The belt that tilts a robot's eyes runs inside a narrow nose between them. A hole in the top lets a technician look at the belt, and needs a cover that comes off with a screwdriver. Datum: the nose's front edge and its centre line.

- The nose's top is flat, 10 mm wide and 23.5 mm long.
- The hole is 5 mm across, centred 12 mm behind the front edge.
- Two M2 threads, 5.5 mm deep, lie 2.6 mm behind the edge and 2.9 mm each side of centre. They take pan head screws 5 mm long, with 4 mm heads.
- The cover carries no load; it keeps out dust and fingers.
- Four a year, in view at the front of the head.

With no load to carry, this can be plain sheet: 5052 aluminium, 0.91 mm thick. A laser cuts outline and holes in one go, and tumbling takes off the sharp edges. It is anodised black, since it is in view.

The plate is as wide as the nose, 10 mm, so nothing overhangs toward the eyes. At 18 mm long it reaches 3.5 mm past the far side of the hole.

Both screws are at the front end, and the rest lies flat on the nose. The 2.2 mm holes leave 1 mm of metal at the sides, and the screw heads just stay within the width. The sheet leaves 4.1 mm of each screw for the thread, so its tip stops short of the bottom.

The part in build123d (millimetres):

```python
"""Belt cap."""

from build123d import *

CLEAR = {1.6: 1.8, 2: 2.2, 2.5: 2.7, 3: 3.2, 4: 4.5}
NOSE_W = 10
NOSE_FRONT = -66
BELT_CAP_T = 0.91
BELT_CAP_L = 18
BELT_CAP_SCREW = (2.9, -63.4)
Z = Vector(0, 0, 1)
BOTH = (-1, 1)
ON_BASE = (Align.CENTER, Align.CENTER, Align.MIN)


def at(origin, z_dir=Z, x_dir=None):
    """A place whose z axis points along z_dir."""
    return Plane(origin=origin, x_dir=x_dir, z_dir=z_dir).location


def block(xs, ys, zs, mode=Mode.ADD):
    with Locations((sum(xs) / 2, sum(ys) / 2, sum(zs) / 2)):
        Box(abs(xs[1] - xs[0]), abs(ys[1] - ys[0]), abs(zs[1] - zs[0]), mode=mode)


def holes(mouths, into, d, depth, sink=0):
    """Holes from their mouths along `into`; sink is the diameter of a 90 degree countersink or lead-in."""
    with Locations(*[at(mouth, into) for mouth in mouths]):
        Cylinder(d / 2, depth, align=ON_BASE, mode=Mode.SUBTRACT)
        if sink:
            Cone(sink / 2, d / 2, (sink - d) / 2, align=ON_BASE, mode=Mode.SUBTRACT)


with BuildPart() as part:
    block((-NOSE_W / 2, NOSE_W / 2), (0, BELT_CAP_L), (0, BELT_CAP_T))
    holes([(s * BELT_CAP_SCREW[0], BELT_CAP_SCREW[1] - NOSE_FRONT, 0) for s in BOTH], Z, CLEAR[2], BELT_CAP_T)

result = part.part
```
